Under our drone's main power board the lower frame plate has an opening, 76 mm fore and aft by 86 mm across. Wet grass and rotor wash throw spray up through it, and we want a cover that stops this but never holds water. Taking the middle of the opening as zero, M3 screws go up at (±20, ±51), x forward. At those points the cover seats on two tongues, each 56 mm wide, whose undersides lie 2 mm below the plate's. Two 8 mm posts hang down at (46, ±50) and must stay clear. The cover carries only its own weight and some engine vibration. Sixty a year.

The tongues already hold the cover 2 mm off the plate. A flat sheet therefore leaves a slit at its front and rear, where water runs out, while spray from below meets metal. No bends or drain holes are needed.

The sheet is 82 × 112 mm. It overlaps the opening by 3 mm at front and rear and by 13 mm at the sides, where it has to reach the screws. The front edge can't go much further: it stops 1 mm short of the two posts.

With nothing to carry, 1 mm of 5052-H32 is enough and weighs about 25 g. Four 3.4 mm holes take the screws, and the corners have a 6 mm radius. It is cut by laser, tumbled and anodised.

The part in build123d (millimetres):

```python
"""Belly cover."""

from build123d import *

CUT = Mode.SUBTRACT
CLEAR = {3: 3.4, 4: 4.5, 5: 5.5}  # ISO 273 medium clearance holes
CRADLE_SCREWS = [(-20, 51), (20, 51)]
COVER_SIZE = (82, 112, 1)


def both(points):
    """Each point and its mirror image across the centre line."""
    return [(p[0], side * p[1], *p[2:]) for p in points for side in (1, -1)]


def outline(points, radius=0, plane=Plane.XY):
    """A polygon with rounded corners; a third number in a point is that corner's own radius."""
    if sum(a[0] * b[1] - a[1] * b[0] for a, b in zip(points, points[1:] + points[:1])) < 0:
        points = points[::-1]
    with BuildSketch(plane) as sketch:
        Polygon(*[p[:2] for p in points], align=None)
        for p in points:
            if r := (p[2] if len(p) > 2 else radius):
                fillet(sketch.vertices().sort_by_distance((p[0], p[1], 0))[0], r)
    return sketch.sketch


def pad(xs, ys, zs, radius=0, mode=Mode.ADD):
    """A rectangular boss or pocket, with its upright edges rounded."""
    points = [(xs[0], ys[0]), (xs[1], ys[0]), (xs[1], ys[1]), (xs[0], ys[1])]
    extrude(outline(points, radius, Plane.XY.offset(zs[0])), zs[1] - zs[0], mode=mode)


def about(size, middle=0):
    return middle - size / 2, middle + size / 2


def holes(d, points, z0, z1):
    with BuildSketch(Plane.XY.offset(z0)) as sketch:
        with Locations(*points):
            Circle(d / 2)
    extrude(sketch.sketch, z1 - z0, mode=CUT)


with BuildPart() as cover:
    pad(about(COVER_SIZE[0]), about(COVER_SIZE[1]), (0, COVER_SIZE[2]), 6)
    holes(CLEAR[3], both(CRADLE_SCREWS), 0, COVER_SIZE[2])

result = cover.part
```
